- Closes the undriven end of a floor robot's main brush and carries it in a ball bearing.
- Datum: end face of the brush's steel tube, outward positive.
- Tube: 20 mm outside, 18 mm bore; the cap is bonded in it. A soft brush body, 24 mm across, ends flush with the tube.
- Bearing 684 ZZ (4 x 9 x 4 mm), from +4.2 to +8.2; it stays on the cap when the user takes the brush out.
- Chamber's end wall at +4.0.
- Speed 1,000 rpm; up to 8 N across the bearing when the brush jams at this end (the drive's 0.16 N m at the brush's radius of 20 mm).
- Hair and grit. One per robot, 200,000 a year.

Tube, brush body and bearing lie in a row, so the cap is a spigot, a flange and a journal in one nylon moulding.

The spigot is 17.92 mm across and 8.5 mm long, which gives the adhesive a long, thin joint and keeps the journal square to the tube. It is hollow, with a wall of about 1.8 mm, to avoid a thick core that would sink.

A 26 mm flange, 2 mm thick, covers the end of the 24 mm brush body and keeps it from creeping off. It leaves 2 mm to the chamber's wall.

A 5.4 mm collar sets the bearing's distance at 4.2 mm and touches only its inner ring. The journal is 4.04 mm, a press fit, so the bearing comes out with the brush. With 8 N acting 2 mm from the collar, it bends at 8 × 2 / 6.5 = 2.5 MPa. A chamfer starts the bearing.

The model, in OpenSCAD:

```openscad
// Brush idle cap.

$fn = 96;

THIN = 2;  // the flange
GRIP = 0.04;  // what the journal is larger than the bearing's bore; also the adhesive's gap round the spigot
eps = 0.01;

module brush_cap() {
    rotate_extrude()
        polygon([
            [0, THIN], [13, THIN], [13, 0], [9 - GRIP, 0], [9 - GRIP, -3],
            [8.9, -8], [8.5, -8.5], [7.2, -8.5], [7.1, 0], [0, 0]
        ]);
}

// seat of a 684 ZZ bearing
module seat() {
    rotate_extrude()
        polygon([
            [0, THIN - eps], [5.4 / 2, THIN - eps], [5.4 / 2, THIN + 2.2],
            [2 + GRIP / 2, THIN + 2.2], [2 + GRIP / 2, THIN + 5.8],
            [1.7, THIN + 6.1], [0, THIN + 6.1]
        ]);
}

difference() {
    union() {
        brush_cap();
        seat();
    }
    translate([0, 0, -eps])
        cylinder(d = 2.6, h = 1.5 + eps);
}
```
